Where a 7 mm cable leaves the rear of a motor, this piece seals the opening and passes a 100 N pull on the jacket to the housing. Distances are from the shaft's axis, heights from the flat face of the rear bracket: the cable runs radially at a height of 4.8 mm; the cover's wall stands between 39.2 and 42 mm and has a U-shaped notch 10 mm wide and 9.8 mm deep, whose flanks open 4° toward the bracket; a metal saddle, 8.6 mm wide and 9.1 mm high inside, presses down from 29.3 to 36.9 mm; and the bracket has a round recess of 33 mm radius, 1 mm deep. Oil mist, dust and rough handling are normal, and 3,000 are needed a year.

Sealing and holding both call for squeezed rubber. Chloroprene stands oil mist and can be bonded to the jacket; it is moulded round a core pin that forms the 7 mm hole.

On each flank, a 3 mm groove between two 2 mm flanges takes the cover's wall. Where the wall bears, the rubber is 0.3 mm oversize all round, so closing the cover compresses it. The flanks lean 4° like the notch, so the cover slides on freely at first and rubs the rubber only over its last 4.6 mm.

Inside, a shank 9.2 mm wide is 0.6 mm wider than the saddle, which squeezes it on the cable. Under the shank a heel, 1 mm deep, drops into the bracket's recess and stops against its rim when the cable is pulled.

Outside, a 10 mm tail with little more than 1 mm of wall eases the bend where the cable leaves.

The part in CadQuery (millimetres):

```python
"""Cable bush. The cover's wall stands in its groove. The clamp squeezes its shank on the cable, and holds its heel in the bracket's recess.
Its origin lies on the shaft's axis, in the bracket's flat face. The cable leaves toward +X, and heights above that face run toward -Z."""

from math import radians, tan
import cadquery as cq

DRAFT = 1.5
SENSOR_RECESS = 1
CABLE_D, CABLE_DROP, BUSH_NECK, BUSH_FLANGE_W, BUSH_FLANGE_T, BUSH_TAIL_L = 7, 4.8, 10, 14, 2, 10
BUSH_GROOVE, BUSH_SQUEEZE = (39.1, 42.1), 0.3                       # a fifth of its wall
SHUT_OFF = 4                            # degrees: the flanks of the cover's notch, along which its die parts
BUSH_INSIDE, BUSH_HEEL_L, BUSH_SHANK_W = 28.5, 4.1, 9.2
CLAMP_ARCH_R = 3.7


def drawn(length, angle=DRAFT):
    """How far a drafted wall moves over length."""
    return length * tan(radians(angle))


def rounded(corners, radius):
    """A face through corners (x, y), its lowest corners rounded by radius."""
    return cq.Sketch().polygon([*corners, corners[0]]).vertices("<Y").fillet(radius)


def bush_outline(width, grow=0):
    """A U across the cable's way, from the cover's rim down round the cable, grown all round by grow."""
    half, deep, radius = width / 2 + grow, CABLE_DROP + BUSH_NECK / 2 + grow, BUSH_NECK / 2 - 1 + grow
    mouth = half + drawn(deep + grow, SHUT_OFF)
    return rounded([(-mouth, grow), (-half, -deep), (half, -deep), (mouth, grow)], radius)


inner, outer = BUSH_GROOVE
half, deep = BUSH_SHANK_W / 2, CABLE_DROP + BUSH_SHANK_W / 2

bush = (
    cq.Workplane("YZ", origin=(inner, 0, 0))
    .placeSketch(bush_outline(BUSH_NECK, BUSH_SQUEEZE))
    .extrude(outer - inner)
)
for x in (inner - BUSH_FLANGE_T, outer):
    flange = cq.Workplane("YZ", origin=(x, 0, 0)).placeSketch(bush_outline(BUSH_FLANGE_W)).extrude(BUSH_FLANGE_T)
    bush = bush.union(flange)

shank = (
    cq.Workplane("YZ", origin=(BUSH_INSIDE, 0, 0))
    .placeSketch(rounded([(-half, 0), (-half, -deep), (half, -deep), (half, 0)], CLAMP_ARCH_R + BUSH_SQUEEZE))
    .extrude(inner - BUSH_FLANGE_T - BUSH_INSIDE)
)
heel = cq.Workplane("XY", origin=(BUSH_INSIDE, 0, 0)).box(
    BUSH_HEEL_L, BUSH_SHANK_W, SENSOR_RECESS, centered=(False, True, False)
)
tail = cq.Workplane(
    obj=cq.Solid.makeCone(
        CABLE_DROP - 0.1,
        CABLE_D / 2 + 1,
        BUSH_TAIL_L,
        pnt=cq.Vector(outer + BUSH_FLANGE_T, 0, -CABLE_DROP),
        dir=cq.Vector(1, 0, 0),
    )
)
cable = cq.Workplane("YZ", origin=(BUSH_INSIDE, 0, -CABLE_DROP)).circle(CABLE_D / 2).extrude(4 * BUSH_TAIL_L)

result = bush.union(shank).union(heel).union(tail).cut(cable)
```
